Draw about 1.4 litres of air a second through a small battery vacuum, with a motor that gives 0.7 mN m at 10,500 rpm and 13,000 rpm unloaded. From the motor's front face, measured downward in mm, its 2 mm shaft, knurled to 2.1, ends at 7.7 and its 6.15 boss at 1.7; a pocket floor reaches down to 1.0 inside radius 11.7, while outside that the ceiling is 4.2 above the face. The flat inlet plate lies from 5.7 to 7.1, with an eye 22 across and a central hole of 7, the scroll's wall comes as near as 24.5 to the axis, and the shaft turns anticlockwise seen from the motor. Filtered but dusty room air passes through, and we need 200,000 a year.

The room is low in the middle and high outside, so the back plate is dished. It passes 0.6 mm under the pocket, then climbs, and the vanes grow to 7.2 mm high at the rim. At 45 mm across it keeps 2 mm from the scroll's wall.

Seven vanes, 1 mm thick, curve backward, which holds the motor's load down when the flow is free. They are open toward the inlet plate and clear it by 0.8 mm, so the part is one ABS injection moulding without a shroud to weld on.

Unloaded, the rim runs at π x 0.045 x 13,000/60 = 31 m/s. The hoop stress is about 1,050 x 31² = 1 MPa, far below what ABS holds.

The hub is 5.5 mm long and grips the knurl over about 5 mm, less its lead-in and the chamfer on the shaft's end. It is pressed on until it is flush with the shaft's end, which sets the clearance, and it passes through the plate's central hole to get that length, so its smooth end stands 0.6 mm out on the far side.

CAD program (CadQuery, mm):

```python
"""Impeller. z = 0 is the vanes' free edge, 4.9 below the motor's front face, and z runs up toward the motor.

FAN_MOTOR_Z and IMPELLER_Z are the heights of that face and that edge in the whole vacuum.
"""

import math
import cadquery as cq


def polar(r, angle, about=(0, 0)):
    return about[0] + r * math.cos(math.radians(angle)), about[1] + r * math.sin(math.radians(angle))


DRAFT = 0.7
FAN_SHAFT = (35, 7.7)
PRESSED = 1.98
FAN_MOTOR_Z = 25.3
IMPELLER_D = 45
IMPELLER_Z = 20.4
VANES = 7
IMPELLER_T, VANE_T, DISH_BEND = 1.1, 1, 2
IMPELLER_DISH = [(0, 1.4), (12.6, 2.2), (17.6, 7.2), (IMPELLER_D / 2, 7.2)]  # the back plate dips under the motor


def turned(points):
    """A section of (r, z) points revolved about z."""
    return cq.Workplane("XZ").polyline(points).close().revolve(360, (0, 0), (0, 1))


def near(*corners):
    """Selects the vertices of a sketch nearest to two corners."""
    first, second = [cq.selectors.NearestToPointSelector(corner) for corner in corners]
    return first + second


blade = (  # curved backward; it turns anticlockwise seen from above
    cq.Workplane("XY")
    .moveTo(*polar(IMPELLER_D / 2 - 0.8, -50))
    .threePointArc(polar(15, -30), polar(8, 0))
    .offset2D(VANE_T / 2)
    .extrude(8, taper=-DRAFT)
    .intersect(turned([*[(r, z + 0.5) for r, z in IMPELLER_DISH], (IMPELLER_D / 2, -1), (0, -1)]))
)
vanes = cq.Compound.makeCompound(
    [blade.val().rotate(cq.Vector(0, 0, 0), cq.Vector(0, 0, 1), i * 360 / VANES) for i in range(VANES)]
)

hub_end = FAN_MOTOR_Z - FAN_SHAFT[1] - IMPELLER_Z  # pressed on until it is flush with the shaft's end
hub_top = IMPELLER_DISH[0][1] + 1.3
face = [*IMPELLER_DISH[:-1], (IMPELLER_D / 2 + 1, IMPELLER_DISH[-1][1])]
back = [(r - 0.45 * (0 < r < 20), z + IMPELLER_T) for r, z in face]
outline = (
    cq.Sketch()
    .polygon([*face, *back[::-1], face[0]])
    .vertices(near(back[1], face[2]))
    .fillet(DISH_BEND)
    .reset()
    .vertices(near(face[1], back[2]))
    .fillet(DISH_BEND + IMPELLER_T)
    .reset()
)
plate = cq.Workplane("XZ").placeSketch(outline).revolve(360, (0, 0), (0, 1))


def at_root(edge):
    """True for the edges where the vanes meet the plate."""
    middle = cq.Vertex.makeVertex(*edge.positionAt(0.5).toTuple())
    return all(middle.distance(body) < 1e-3 for body in (plate.val(), vanes))


hub_end_r = 5.6 / 2 - (hub_top - hub_end) * math.tan(math.radians(5))
hub = turned([(0, hub_top), (5.6 / 2, hub_top), (hub_end_r, hub_end), (0, hub_end)])

impeller = (
    plate.union(cq.Workplane(obj=vanes))
    .edges()
    .filter(at_root)
    .fillet(VANE_T / 2)
    .intersect(cq.Workplane("XY").circle(IMPELLER_D / 2).extrude(back[-1][1]))
    .union(hub)
    .edges(cq.selectors.BoxSelector((-3, -3, 1), (3, 3, 2), boundingbox=True))  # the hub's root, under the plate
    .fillet(VANE_T / 2)
)

# the shaft's hole, with a lead-in at the motor's side
result = impeller.copyWorkplane(cq.Workplane("XY", origin=(0, 0, hub_top))).cskHole(PRESSED, PRESSED + 2 * 0.3, 90)
```
